Six push buttons free the robot's brakes by hand. They sit on a board inside a cast cover and are pressed through a window in it. We need the piece between board and window that carries the buttons' rubber boots and keeps coolant out.

From the window's centre: the buttons are at x ±12, y 34, 0 and −34. Each boot snaps into a 9 mm hole in sheet 1.5 mm thick. The window has round ends and measures 69 × 149 mm on the inside. Four cover bosses, 11 mm across with M3 threads, stand at (±41, ±45); the board's posts screw into them through this piece. Foam glued to it must seal on the cover outside those bosses.

Room: a battery starts 80 mm above the centre, a circuit board 61 mm to one side, and the cabinet's gasket passes 38.6 mm from the point 40 mm below the centre. Thumbs press hard. 500 a year.

The boots ask for 1.5 mm sheet, so this is a flat laser-cut plate of DC01, painted. Steel stays flat under a hard thumb between four screws; plastic of that thickness would bow and open the seal.

The outline wraps the bosses and the window's ends. Round each screw hole it has a radius of 12 mm, which leaves 6.5 mm beyond the 11 mm boss for the foam. Round the window's ends the radius is 38 mm, about points 40 mm above and below the centre. That laps the window by 3.5 mm at top and bottom and still clears the gasket by 0.6. The plate comes to 106 × 156 mm, inside the battery and the circuit board.

It has six 9 mm holes for the boots and four of 3.4 mm for the M3 posts. The posts clamp it against the bosses, so it needs no screws of its own.

The model, in FreeCAD:

```python
"""Button guard."""

import math
import FreeCAD as App
import Part
from FreeCAD import Vector

CLEAR = {3: 3.4, 4: 4.5, 5: 5.5, 6: 6.6, 8: 9, 10: 11, 12: 13.5, 16: 17.5, 20: 22}


def polar(r, angle, centre=(0, 0)):
    return centre[0] + r * math.cos(math.radians(angle)), centre[1] + r * math.sin(math.radians(angle))


def grid(across, along, centre=(0, 0)):
    return [(centre[0] + i * across / 2, centre[1] + j * along / 2) for i, j in ((1, 1), (-1, 1), (-1, -1), (1, -1))]


def disc(d, centre=(0, 0)):
    return (*centre, d / 2)


def belt_path(circles):
    """Runs like a belt anticlockwise round circles (u, v, r), r < 0 for a hollow bend: (start, end, middle of the next arc) of each straight."""
    pairs = list(zip(circles, circles[1:] + circles[:1]))
    normals = [math.degrees(math.atan2(b[1] - a[1], b[0] - a[0]) - math.acos((a[2] - b[2]) / math.dist(a[:2], b[:2]))) for a, b in pairs]
    return [(polar(a[2], n, a), polar(b[2], n, b), polar(b[2], n + (m - n) % 360 / 2 - 180 * (b[2] < 0), b))
            for (a, b), n, m in zip(pairs, normals, normals[1:] + normals[:1])]


def belt(circles):
    path, edges = belt_path(circles), []
    for (start, end, middle), (after, _, _) in zip(path, path[1:] + path[:1]):
        edges.append(Part.LineSegment(Vector(*start, 0), Vector(*end, 0)).toShape())
        edges.append(Part.Arc(Vector(*end, 0), Vector(*middle, 0), Vector(*after, 0)).toShape())
    return Part.Wire(edges)


WINDOW_AT = (-138, 484)
WINDOW = [(WINDOW_AT[0], WINDOW_AT[1] + side * 40, 33) for side in (-1, 1)]
BRAKE_POSTS = (82, 90)
GUARD_THICK = 1.5
BUTTONS = [(side * 12, row * 34) for side in (-1, 1) for row in (1, 0, -1)]


def round_window(posts, ends):
    """An outline that takes in the board's posts and the window's ends, with these radii."""
    (u, v), *_ = grid(*BRAKE_POSTS)
    reach = WINDOW[1][1] - WINDOW_AT[1]
    return [(side * x, side * y, r) for side in (1, -1) for x, y, r in ((u, -v, posts), (u, v, posts), (0, reach, ends))]


GUARD = round_window(12, 38)
GUARD_HOLE = 9
GUARD_HOLES = [disc(GUARD_HOLE, spot) for spot in BUTTONS] + [disc(CLEAR[3], spot) for spot in grid(*BRAKE_POSTS)]

plate = Part.Face(belt(GUARD)).extrude(Vector(0, 0, GUARD_THICK))
holes = [Part.makeCylinder(r, GUARD_THICK + 2, Vector(u, v, -1)) for u, v, r in GUARD_HOLES]

result = plate.cut(holes)
Part.show(result)
```
